On a laser cutter's gantry, a square pedestal, 203.2 mm wide and 178.9 mm high, stands on a 12.7 mm steel deck and carries one end of the crossbeam. This part braces the pedestal's front face against the deck, in a plane 44 mm inboard of the pedestal's centre. The deck runs 173 mm forward of that face, and a plate on top of the pedestal overhangs it by 56 mm. A line of 18 mm wide slot welds lies 26 mm further inboard than the brace's plane. A quick stop pushes the crossbeam with about 5 kN along the bed, 305 mm above the deck, in either direction. The works needs 80 a year.

The push makes 5 kN x 305 mm = 1.5 kN m at the deck. Over the pedestal's own 203 mm that is a couple of 7.5 kN; with 170 mm more base in front it falls to 4.1 kN. The rib therefore uses nearly all of the deck's 173 mm.

It is 160 mm high, which supports most of the face and leaves 19 mm under the top plate for a weld. At 9.53 mm thick it stays 12 mm clear of the slot welds. The outer corner is cut off in one slope, since it would carry little. Ends 30 mm wide stay at toe and top, so that the welds do not finish on a thin point.

S235 welds easily to deck and pedestal. The outline is flat with straight edges, so laser cutting gives the finished shape.

The model, in CadQuery:

```python
"""Seat rib."""

import cadquery as cq

DUCT_FLANGE_T = 9.53
RIB = (170, 160, 30)

length, height, toe = RIB
result = (
    cq.Workplane("YZ")
    .workplane(offset=-DUCT_FLANGE_T / 2)
    .polyline([(0, 0), (length, 0), (length, toe), (toe, height), (0, height)])
    .close()
    .extrude(DUCT_FLANGE_T)
)
```
